The cast foot of a robot arm has a small opening in its left side, through which a fitter reaches the cables. This part closes it against scale dust and knocks.
- Opening: 60 mm wide and 44 high, centred on the datum.
- Fixing: two M5 threads at 42 mm left and right of the datum, on its level.
- Seat: a milled flat pad, 116 mm wide at the bottom and 112 at the top, reaching 40 mm above the datum and 36 below.
- Rough casting juts out from 36 mm below the datum downward and must not be touched.
- No pressure and no load beyond a kick.
- 2,000 a year.

A flat cover on a flat pad needs no forming, so I laser-cut it from 4 mm mild steel, tumble off the edges and paint it. At 4 mm it won't dent or bow between two screws 84 mm apart.

The plate is 108 mm wide. That leaves 12 mm from each screw to the plate's end and 12 mm to the opening. It reaches 34 mm above the screws and 32 below, so it laps the opening by at least 10 mm all round and stays 4 mm clear of the rough casting. The 5.5 mm holes allow for the casting's threads. The corners are rounded to 8 mm so that they don't catch sleeves.

The part in CadQuery (millimetres):

```python
"""Hatch. The origin is the datum, on the pad's face; y points down, and z out of the casting."""

import cadquery as cq

CLEAR = {3: 3.4, 4: 4.5, 5: 5.5, 6: 6.6, 8: 9, 10: 11, 12: 13.5, 16: 18}

PANEL = 4  # thickness of the plate
HATCH_HOLES = [(-42, 0), (42, 0)]

result = (
    cq.Workplane("XY")
    .center(0, (-34 + 32) / 2)
    .rect(54 + 54, 32 + 34)
    .extrude(PANEL)
    .edges("|Z")
    .fillet(8)
    .faces(">Z")
    .workplane(origin=(0, 0, PANEL))
    .pushPoints(HATCH_HOLES)
    .hole(CLEAR[5])
)
```
